- Number needed: 400,000 a year.
- Job: road wheel under a toy robot's foot. It carries a soft tyre and takes its torque from a steel axle.
- Datum: the wheel's inner face, z = 0, with z pointing outward.
- Axle: hexagon, 3 mm across flats with pointed ends. It enters from the inner side and must stop at z = 3.8.
- Tyre: soft TPE ring, 26 mm outside, 19.2 mm bore when free, 4.8 mm wide.
- Room: the gearbox ends at z = −0.6, and the foot's shell begins at z = 5.8.
- Loads: 1.3 N in normal use, 9 N for a moment; torque up to 0.087 N m both ways. The tyre must not walk off when the robot spins on the spot.

Tyre and axle decide this wheel. The rim is 20 mm in diameter, so the 19.2 mm tyre is stretched by 4 percent and grips all round. Stretch alone may not hold it against the side forces of a spin, so a small ring stands 0.4 mm proud of the rim, 1.3 mm from the inner face, and bites into the rubber. The mould parts at this ring, so both sides of it draw freely.

The hub has a hexagonal hole, 2.94 mm across flats, which presses on the axle. It is blind at 3.8 mm, so the axle bottoms and the wheel sits at its right place. A funnel at the mouth guides the point in. Some 1.6 mm of plastic surrounds the corners.

The wheel is 5 mm wide and fits the room with 0.6 and 0.8 mm to spare. It is moulded in ABS. A 1.6 mm web joins hub and rim, both about as thin, so there is no heavy section to sink.

The part in FreeCAD (millimetres):

```python
"""Wheel."""

import math
import FreeCAD as App
import Part
from FreeCAD import Vector


def polar(centre, radius, angle):
    return centre[0] + radius * math.cos(math.radians(angle)), centre[1] + radius * math.sin(math.radians(angle))


O = (0, 0)
RIM_D = 20
WHEEL_W = 5
HEX = 3
HEX_TIGHT = 0.06
HEX_DEEP = 3.8
AXLE_TAPER = 30
LEAD_IN = 0.7


def hexagon(across, z):
    return [Vector(*polar(O, across / math.sqrt(3), 60 * k), z) for k in range(6)]


def hex_bore(mouth, end):
    """A tight hexagon with a funnel at its mouth."""
    points = hexagon(HEX - HEX_TIGHT, mouth - 1)
    bore = Part.Face(Part.makePolygon(points + points[:1])).extrude(Vector(0, 0, end - mouth + 1))
    r, long = (HEX - 0.1) / 2, LEAD_IN + 0.1
    funnel = Part.makeCone(r + long * math.tan(math.radians(AXLE_TAPER)), r, long, Vector(0, 0, mouth - 0.1))
    funnel.rotate(Vector(0, 0, 0), Vector(0, 0, 1), 17)  # keeps the seam off the hexagon's corners
    return [bore, funnel]


RIM_BARB = 1.3  # the place of a ring that bites into the stretched tyre

profile = [
    Vector(x, 0, z)
    for x, z in [
        (0, 0),
        (RIM_D / 2 - 0.1, 0),
        (RIM_D / 2 + 0.4, RIM_BARB),
        (RIM_D / 2, RIM_BARB + 0.3),
        (RIM_D / 2 - 0.06, WHEEL_W),
        (RIM_D / 2 - 1.5, WHEEL_W),
        (RIM_D / 2 - 1.6, 1.6),
        (3.4, 1.6),
        (3.3, WHEEL_W),
        (0, WHEEL_W),
    ]
]
wheel = Part.Face(Part.makePolygon(profile + profile[:1])).revolve(Vector(0, 0, 0), Vector(0, 0, 1), 360)
for tool in hex_bore(0, HEX_DEEP):
    wheel = wheel.cut(tool)

result = wheel.removeSplitter()
Part.show(result)
```
